This part closes the rear of a square controller that carries mains voltage and some warm electronics.

Work from the middle of the case, seen from the front, x right and y up, in mm. At its rear end the case is about 90.6 square outside and 87 inside. The complete controller is pushed through a panel cut-out 92 square. Four spacers with M3 threads, 5 mm across, stand at (±36, ±20) and end 0.2 mm behind the case's edge.

Two plugs must go in and out with the part fitted. The mains plug has four ways at 5.08 pitch, lies along x at (-14, -30), and reaches 11.2 above and below its pins. The signal plug has five ways at 3.81 pitch, at (14, 30), and reaches 8.1.

Pushing in a plug takes up to 30 N. Warm air must get out, fingers must stay out, and the material must not feed a fire. 1,200 a year.

A flat lid would do for closing, but it could slide on its screws and open a gap at the edge. So the lid has a rim, 2 mm high and 86.6 mm square, that enters the case with 0.2 mm play at each side. Injection moulding forms plate, rim and openings in one shot.

Flame-retardant ABS, grade V0, suits a cover next to mains parts. The plate is 2 mm thick and 90.6 mm square, flush with the case, so it passes the panel's cut-out. It rests on the four spacers, not on the case's edge; 3.4 mm holes take the M3 screws.

The mains plug's window is 26 x 23.8 mm and the signal plug's 26 x 19 mm. After draft, the plate leaves at least 0.6 and 1.3 mm above and below the plugs. But the 0.6 mm fillet inside the rim runs across the lower edge of the mains plug's window. Cut through the 2 mm plate alone, this window would leave only 0.05 mm under that plug, less than the lid's own play in the case, and the plug could catch. So both windows are cut 2.6 mm deep, through the fillet as well, and nearly 0.6 mm is left. Between them are seven slots, 26 x 2.5 mm, about 400 mm² in all at their narrow side. Air passes, a finger does not.

Edges, windows and slots have 2° to 3° of draft, to leave the mould cleanly; the screw holes, only 2 mm deep, are straight.

CAD program (build123d, mm):

```python
"""Controller back. A vented lid with a window for each plug, and a rim that enters the housing."""

from build123d import *

SIDES = (-1, 1)
CLEAR = {3: 3.4, 4: 4.5, 5: 5.5, 6: 6.6, 8: 9, 10: 10.5, 12: 12.5, 16: 16.4, 20: 20.4}
CONTROLLER_CUT_OUT = 92
BOARD_SCREWS = [(sx * 36, sy * 20) for sx in SIDES for sy in SIDES]
LID_T = 2
SLEEVE = CONTROLLER_CUT_OUT - 0.6
SLEEVE_BORE = 87
MAINS_SOCKET_AT = (-14, -30)
SIGNAL_SOCKET_AT = (14, 30)
LID_WINDOWS = [(MAINS_SOCKET_AT, (26, 23.8)), (SIGNAL_SOCKET_AT, (26, 19))]  # the plugs' bodies reach 11.2 and 8.1 from their pins

rim = SLEEVE_BORE - 0.4
with BuildPart() as lid:
    with BuildSketch(Plane.XY.offset(LID_T)):
        RectangleRounded(SLEEVE - 0.8, SLEEVE - 0.8, 3)
    extrude(amount=-LID_T, taper=2)
    with BuildSketch(Plane.XY.offset(LID_T)):
        RectangleRounded(rim, rim, 2.5)
    extrude(amount=2, taper=2)
    fillet(lid.faces().filter_by(Plane.XY).sort_by(Axis.Z)[1].inner_wires()[0].edges(), 0.5)
    with BuildSketch(Plane.XY.offset(LID_T + 2)):
        RectangleRounded(rim - 2.8, rim - 2.8, 1.1)
    extrude(amount=-2, taper=2, mode=Mode.SUBTRACT)
    fillet(lid.faces().sort_by_distance((0, 0, LID_T))[0].edges(), 0.6)
    with BuildSketch():
        for at, size in LID_WINDOWS:
            with Locations(at):
                RectangleRounded(*size, 1.5)
        with GridLocations(7, 0, 7, 1):
            SlotOverall(26, 2.5, rotation=90)
    extrude(amount=LID_T + 0.6, taper=3, mode=Mode.SUBTRACT)  # through the rim's fillet too, which would catch the mains plug
    with Locations(*BOARD_SCREWS):
        Hole(CLEAR[3] / 2)

result = lid.part
```
